- Drives a door actuator's rod both ways in an 80 mm honed bore, with 30 mm of stroke in a room 62 mm long.
- Air enters through 4 mm holes in the bore wall, centred 2.5 mm from the rear end of the room and 3.5 mm from the front.
- Rod: M14x1.5 stud 20 mm long, under a 25 mm shoulder that carries its own 22 x 1.5 O-ring 1.8 to 3.8 mm from the shoulder face.
- Carries a double-acting lip seal 80 x 72 x 4, a split magnet ring (72 mm inside, 4.8 mm wide) and a split wear ring (77 mm inside, 79.8 outside, 4.8 wide).
- A rubber bumper, 59.8 x 30 mm and 3 mm thick, goes on each face.
- Load: 5.0 kN pushing, 4.5 kN pulling, at 10 bar. Greased, dry air.
- 400 a year.

The room is 62 mm long and the stroke 30, which leaves 32 mm for piston and bumpers. I make the piston 29 mm long and sink each bumper 1.5 mm into its face, so that 1.5 mm stands proud at each end.

It is turned from 6061 aluminium bar and anodised. The body is 79.4 mm across, 0.3 mm clear of the bore all round, so the wear ring touches first. Both ends are cut down to 74 mm over 3 mm, which lets air from the wall holes reach the face at the end stops. The three ring grooves lie between these ends, and no ring crosses an air hole.

A 25 mm counterbore takes the rod's shoulder and gives its O-ring a sealing wall. The push goes through this seat, and the M14 thread carries only the pull. Two 4 mm holes on a 22 mm circle take a pin spanner. They lie inside the bumper's 30 mm hole, so they stay reachable.

The part in CadQuery (millimetres):

```python
"""Piston."""

import cadquery as cq

LEAD = 0.5  # lead-in and edge break
ROD_THREAD = 14
PISTON_D, PISTON_H, PISTON_END_D, PISTON_END_H, REGISTER_H = 79.4, 29, 74, 3, 7
BUMPER_D = 60
BUMPER_SUNK = 1.5
SPANNER_PCD, SPANNER_D, SPANNER_DEPTH = 22, 4, 6
SEAL_GROOVE = (72, 5, 4.5)  # diameter, start, width
MAGNET_GROOVE = (72, 12, 5)
WEAR_GROOVE = (77, 19, 5)
ROD_D = 25
SPANNER_HOLES = [(side * SPANNER_PCD / 2, 0) for side in (-1, 1)]


def disc(d, z0, z1):
    """A round feature on the z axis."""
    return cq.Workplane("XY", origin=(0, 0, z0)).circle(d / 2).extrude(z1 - z0)


def groove(size, land):
    """A groove (diameter, start, width) in a shaft of diameter land."""
    d, start, width = size
    return (
        cq.Workplane("XY", origin=(0, 0, start))
        .circle((land + 1) / 2)
        .circle(d / 2)
        .extrude(width)
    )


part = (
    disc(PISTON_END_D, 0, PISTON_H)
    .faces("<Z or >Z")
    .edges()
    .chamfer(LEAD)
    .union(disc(PISTON_D, PISTON_END_H, PISTON_H - PISTON_END_H))
)
for size in (SEAL_GROOVE, MAGNET_GROOVE, WEAR_GROOVE):
    part = part.cut(groove(size, PISTON_D))

rod_rim = cq.selectors.BoxSelector(
    (-ROD_D / 2 - 1, -ROD_D / 2 - 1, PISTON_H - BUMPER_SUNK - 0.1),
    (ROD_D / 2 + 1, ROD_D / 2 + 1, PISTON_H - BUMPER_SUNK + 0.1),
    boundingbox=True,
)
part = (
    part.cut(disc(BUMPER_D, 0, BUMPER_SUNK))
    .cut(disc(BUMPER_D, PISTON_H - BUMPER_SUNK, PISTON_H))
    .cut(disc(ROD_D, PISTON_H - REGISTER_H, PISTON_H))
    .edges(rod_rim)
    .chamfer(LEAD)
    .cut(disc(ROD_THREAD, 0, PISTON_H))
)

# for a pin spanner
spanner_holes = (
    cq.Workplane("XY")
    .pushPoints(SPANNER_HOLES)
    .circle(SPANNER_D / 2)
    .extrude(BUMPER_SUNK + SPANNER_DEPTH)
)

result = part.cut(spanner_holes)
```
